This part mounts a right-angle reducer on a robot track's carriage, so that its pinion meets a rack below. Datum: the pinion's axis and the carriage plate's top. The plate is 40 mm thick, with a window 214 mm wide, lengthened by 12 mm away from the rack, and four M12 threads at ±64 mm across the track and ±110 along it. The reducer's mounting face must lie 40 mm below the datum. It has a 130 mm spigot 15 mm long and four M10 threads on a 165 mm circle; its body fits in a 184 mm circle. The motor overhangs 40 mm above the plate. An M10 screw, 12 mm above the plate, pushes toward the rack to set the tooth play. The teeth push with 6.2 kN along the track and 2.4 away from the rack. 40 a year.

The reducer has to sit inside the plate's thickness, so its mount is a cup. It is turned in C45 from hollow bar, which suits a part that is round all through.

A flange, 290 mm across and 20 thick, rests on the plate under the motor and gives the push screw a rim to press on. A 210 mm boss passes through the window with 2 mm to spare toward the rack. The 190 mm pocket clears the reducer, whose spigot centres in a 130.04 bore. The floor is 16 mm thick, 1 mm more than the spigot's length, and takes four M10 screws from below.

Four milled slots let the cup shift 4 mm away from the rack, and 2 mm toward it before the boss meets the window. Once set, friction holds it: 4 × 42 kN × 0.12 = 20 kN against a combined 6.6.

The model, in OpenSCAD:

```openscad
// Drive cup. Sinks the reducer through the plate; its slots set the backlash.

$fn = 360;
eps = 0.01;

LEAD_IN = 1;
CUP_D = 290;
CUP_FLANGE = 20;
CUP_BOSS = 210;
CUP_POCKET = 190;
CUP_DEPTH = 60;
CUP_FLOOR = 16;
CUP_SCREW_AT = [64, 110];
CUP_SLOT = 8;
CUP_SEAT = 130.04;
REDUCER_BOLTS = 165;
REDUCER_Z = CUP_FLANGE - CUP_DEPTH;
SIDES = [-1, 1];
CLEARANCE_M10 = 11;
CLEARANCE_M12 = 13.5;

CUP_UNDER = REDUCER_Z - CUP_FLOOR;

rim = CUP_D / 2;
boss = CUP_BOSS / 2;
pocket = CUP_POCKET / 2;
seat = CUP_SEAT / 2;
c = LEAD_IN;

// A body of revolution about z, from corners [radius, z].
module turned(profile) {
    rotate_extrude() polygon(profile);
}

module slot(length, d) {
    hull()
        for (s = SIDES)
            translate([s * length / 2, 0]) circle(d = d);
}

module cup_slots() {
    translate([0, 0, -eps])
        linear_extrude(CUP_FLANGE + 2 * eps)
            for (s = SIDES, t = SIDES)
                translate([s * CUP_SCREW_AT[0], t * CUP_SCREW_AT[1]])
                    slot(CUP_SLOT, CLEARANCE_M12);
}

module cup_holes() {
    for (a = [45 : 90 : 315])
        rotate(a)
            translate([REDUCER_BOLTS / 2, 0, CUP_UNDER - eps])
                cylinder(d = CLEARANCE_M10, h = CUP_FLOOR + 2 * eps);
}

module cup() {
    difference() {
        turned([
            [seat, CUP_UNDER],
            [boss - c, CUP_UNDER],
            [boss, CUP_UNDER + c],
            [boss, 0],
            [rim, 0],
            [rim, CUP_FLANGE],
            [pocket + c, CUP_FLANGE],
            [pocket, CUP_FLANGE - c],
            [pocket, REDUCER_Z],
            [seat + c, REDUCER_Z],
            [seat, REDUCER_Z - c]
        ]);
        cup_slots();
        cup_holes();
    }
}

cup();
```
